When a toy tank is wound, its spring hub must turn while the main gear stands still; when it runs, the hub must drive the gear. This part, fixed on the hub, is the one-way link.

Datum: the hub's axis, and the hub's shoulder on which the part sits.
- Through the part goes a cross-shaped boss: a 5.3 mm core with four arms, 9.4 mm across and 2.6 mm wide. Four burrs, staked from the arms' ends, hold the part down on the shoulder.
- The gear, 1.0 mm thick, lies below. Its top face floats between 0 and 0.2 mm under the shoulder.
- The gear has six windows at radius 8.5 mm, each 3.6 mm radially and 3.0 mm round.
- Seen from above, the hub drives clockwise, with up to 0.45 N m.
- A pinion's teeth pass at radius 14.3 mm, and a gear 1.1 mm above the shoulder.
- Clicks should add little to the winding torque.
- 100,000 a year.

With 1.1 mm of height there is no room for separate pawls and springs, so the pawls are their own springs. The part is stamped from 0.35 mm tempered strip, tumbled and blackened.

A 13 mm disc with a cross-shaped hole fits the hub's arms. Two spokes, opposite each other, each carry a pawl 2.4 mm wide that points clockwise at radius 8.5 mm. Two pawls balance the push on the hub. At 0.45 N m the force is 450/8.5 = 53 N, or 63 MPa of plain compression if one pawl takes it all. But the gear pushes on the tip 0.58 mm below the middle of the pawl's flat part: 53 × 0.58 = 31 N mm, on a section modulus of 2.4 × 0.35²/6 = 0.049 mm³, adds about 630 MPa of bending. The sum, about 690 MPa, is still well under the tempered strip's strength of 1,200 MPa or more.

Each tip slopes down at 12 degrees, so it rides out of its window when the hub turns back. Its end face sits 0.2 to 0.55 mm deep in the gear, or 0.4 to 0.75 mm when the gear floats up, always within the 1.0 mm thickness. A 0.6 mm radius eases each pawl's root, where it flexes. The clicks may add 0.03 N m, to be tested.

The part in OpenSCAD (millimetres):

```openscad
// Ratchet. Under load each pawl's slope lies on the rear edge of its window, which keeps the tip within the gear's thickness.

$fn = 96;
eps = 0.01;

TAB_R = 0.3;
RIVET_PLAY = 0.1;
CROSS = [9.4, 2.6];
CROSS_CORE = 5.3;
RATCHET_T = 0.35;
RATCHET_D = 13;
SPOKE_W = 3.2;
WINDOW = [3.6, 3];
PAWL_R = 8.5;
PAWL_W = 2.4;
PAWL_L = 9;
PAWL_ANGLE = 12;
PAWL_DROP = 0.75;
PAWL_ROOT_R = 0.6;

// The four dogs by which the hub drives the ratchet.
module cross(play) {
    circle(d = CROSS_CORE + play);
    for (a = [0, 90])
        rotate(a)
            offset(r = TAB_R)
                offset(delta = -TAB_R)
                    square([CROSS[0] + play, CROSS[1] + play], center = true);
}

PAWL_TIP = -WINDOW[1] / 2 + RATCHET_T / 2 * sin(PAWL_ANGLE);
PAWL_KNEE = PAWL_TIP + PAWL_DROP / tan(PAWL_ANGLE);

// Disc, spokes and the two pawls, which run as far as y = end.
module ratchet_plate(end) {
    root = [PAWL_R + (PAWL_W - SPOKE_W) / 2, PAWL_L];
    linear_extrude(RATCHET_T)
        difference() {
            union() {
                circle(d = RATCHET_D);
                offset(r = -PAWL_ROOT_R)
                    offset(delta = PAWL_ROOT_R) {
                        hull()
                            for (k = [1, -1])
                                translate(k * root)
                                    circle(d = SPOKE_W);
                        for (k = [1, -1])
                            translate(k * [PAWL_R, (PAWL_L + end) / 2])
                                square([PAWL_W, PAWL_L - end], center = true);
                    }
            }
            cross(RIVET_PLAY);
        }
}

half = RATCHET_T / 2;
end = PAWL_KNEE + 1;
bend_r = 4.5 * RATCHET_T;
bend_y = PAWL_KNEE + bend_r * tan(PAWL_ANGLE / 2);
bend_steps = 8;

// The point of the pawl's bend at radius r, an angle a down from the flat.
function bend(r, a) = [bend_y - r * sin(a), half - bend_r + r * cos(a)];

module pawl() {
    translate([PAWL_R, 0, 0])
        rotate([90, 0, 90])
            linear_extrude(PAWL_W, center = true)
                polygon([
                    [end + eps, 0],
                    for (i = [0:bend_steps])
                        bend(bend_r - half, PAWL_ANGLE * i / bend_steps),
                    [PAWL_TIP + half * sin(PAWL_ANGLE), half - PAWL_DROP - half * cos(PAWL_ANGLE)],
                    [PAWL_TIP - half * sin(PAWL_ANGLE), half - PAWL_DROP + half * cos(PAWL_ANGLE)],
                    for (i = [bend_steps:-1:0])
                        bend(bend_r + half, PAWL_ANGLE * i / bend_steps),
                    [end + eps, RATCHET_T]
                ]);
}

module ratchet() {
    union() {
        ratchet_plate(end);
        for (a = [0, 180])
            rotate(a)
                pawl();
    }
}

ratchet();
```
